A motor pinion at 3,000 rpm drives this wheel, the first step of a gearbox in a vehicle that works among people, so it should run quietly. The pinion has 12 teeth, normal module 0.6, 20 degrees and a 31 degree right-hand helix; its axis is 19.95 mm away and the ratio is 3.75. The wheel goes on a 9.03 mm ground shaft seat with a 3 x 3 x 6 mm key, within 10.5 mm of axial room, and another shaft's surface passes 20 mm from its axis. Peak torque is 4.8 N m, both ways, greased for life. The yearly number is 2,000.

Twelve teeth times 3.75 gives 45, with the opposite hand of helix. The pitch radii are then 4.2 and 15.75 mm, which add up to the 19.95 mm asked, and the tips reach 16.35 mm, clear of the neighbouring shaft.

For quiet running the face is 7 mm wide: 7 x sin 31° / (π x 0.6) = 1.9, so almost two teeth overlap along the helix at any moment and the load passes on gradually.

The bore is ground to 9.00 mm, 0.03 under the shaft. That press fit alone holds about 20 N m, several times the peak; the short key is a safeguard, since by itself it would see about 300 MPa. Chamfers of 0.5 mm lead the shaft in from either end.

The wheel is a plain disc without a hub. It is turned, broached and hobbed from 16MnCr5, then case-hardened for tooth wear and ground in the bore.

The model, in build123d:

```python
"""First gear."""

import math
from collections import namedtuple
from build123d import *

LEAD = 0.5


class Gear(namedtuple("Gear", "teeth module shift helix width")):
    """An involute gear of 20 degrees; the module is the normal one."""
    backlash = 0.04
    pitch_r = property(lambda g: g.teeth * g.module / math.cos(math.radians(g.helix)) / 2)
    tip_r = property(lambda g: g.pitch_r + g.module * (1 + g.shift))
    root_r = property(lambda g: g.pitch_r - g.module * (1.25 - g.shift))
    twist = property(lambda g: math.degrees(math.tan(math.radians(g.helix)) / g.pitch_r))  # degrees a mm


WHEEL_1 = Gear(45, 0.6, 0, -31, 7)
SEAT_1 = 9
Key = namedtuple("Key", "size length in_shaft in_hub")  # DIN 6885 A
KEY_1 = Key(3, 6, 1.8, 1.4)


def polar(r, angle):
    return r * math.cos(math.radians(angle)), r * math.sin(math.radians(angle))


def half_section(points, blend=0):
    """The half section through (radius, z), to be revolved about z; blend rounds the corners off the axis and the base."""
    with BuildSketch(Plane.XZ) as section:
        with BuildLine():
            Polyline(*points, close=True)
        make_face()
        if blend:
            fillet([v for v in section.vertices() if min(v.X, abs(v.Y)) > 0.01], blend)
    return section.sketch


def turned(points, blend=0):
    with BuildPart() as piece:
        revolve(half_section(points, blend), Axis.Z)
    return piece.part


def bore(steps, way=-1, lead=LEAD):
    """A stepped bore whose chamfered mouth lies at z = 0, running along z the given way."""
    r = steps[0][0] / 2
    points, last = [(0, 0), (r + lead, 0)] if lead else [(0, 0)], lead
    for d, depth in steps:
        points += [(d / 2, last), (d / 2, depth)]
        last = depth
    return turned([(x, way * z) for x, z in points + [(0, last)]])


def teeth(gear):
    """The toothed body from z = 0 up; there a tooth points along x."""
    pressure = math.atan(math.tan(math.radians(20)) / math.cos(math.radians(gear.helix)))
    base = gear.pitch_r * math.cos(pressure)
    thick = math.pi * gear.pitch_r / gear.teeth + 2 * gear.shift * gear.module * math.tan(pressure) - gear.backlash
    involute = lambda a: math.tan(a) - a
    half = lambda r: math.degrees(thick / 2 / gear.pitch_r + involute(pressure) - involute(math.acos(min(base / r, 1))))
    start, step = max(base, gear.root_r), 360 / gear.teeth
    radii = [start + (gear.tip_r - start) * f for f in (0, 0.15, 0.4, 0.7, 1)]
    foot = half(start) + math.degrees(0.2 * (start - gear.root_r) / gear.root_r)
    edges = []
    for k in range(gear.teeth):
        flanks = [[Vector(polar(r, k * step + side * half(r))) for r in radii] for side in (-1, 1)]
        feet = [Vector(polar(gear.root_r, k * step + a)) for a in (-foot, foot, step - foot)]
        edges += [Edge.make_spline(flank) for flank in flanks]
        edges.append(Edge.make_three_point_arc(flanks[0][-1], polar(gear.tip_r, k * step), flanks[1][-1]))
        edges.append(Edge.make_three_point_arc(feet[1], polar(gear.root_r, (k + 0.5) * step), feet[2]))
        if start > gear.root_r:
            edges += [Edge.make_line(root, flank[0]) for root, flank in zip(feet, flanks)]
    section = Face(Wire.combine(edges)[0])
    if gear.helix:
        return Solid.extrude_linear_with_rotation(section, (0, 0, 0), (0, 0, gear.width), gear.twist * gear.width)
    return Solid.extrude(section, (0, 0, gear.width))


def keyway(key, seat):
    with BuildSketch() as way:
        Rectangle(seat / 2 + key.in_hub, key.size, align=(Align.MIN, Align.CENTER))
    return way.sketch


gear = WHEEL_1
seat = SEAT_1
key = KEY_1

with BuildPart() as wheel:
    add(teeth(gear))
    add(bore([(seat, gear.width)], 1), mode=Mode.SUBTRACT)
    with Locations((0, 0, gear.width)):
        add(bore([(seat, 1)]), mode=Mode.SUBTRACT)
    extrude(keyway(key, seat), gear.width, mode=Mode.SUBTRACT)

result = wheel.part
```
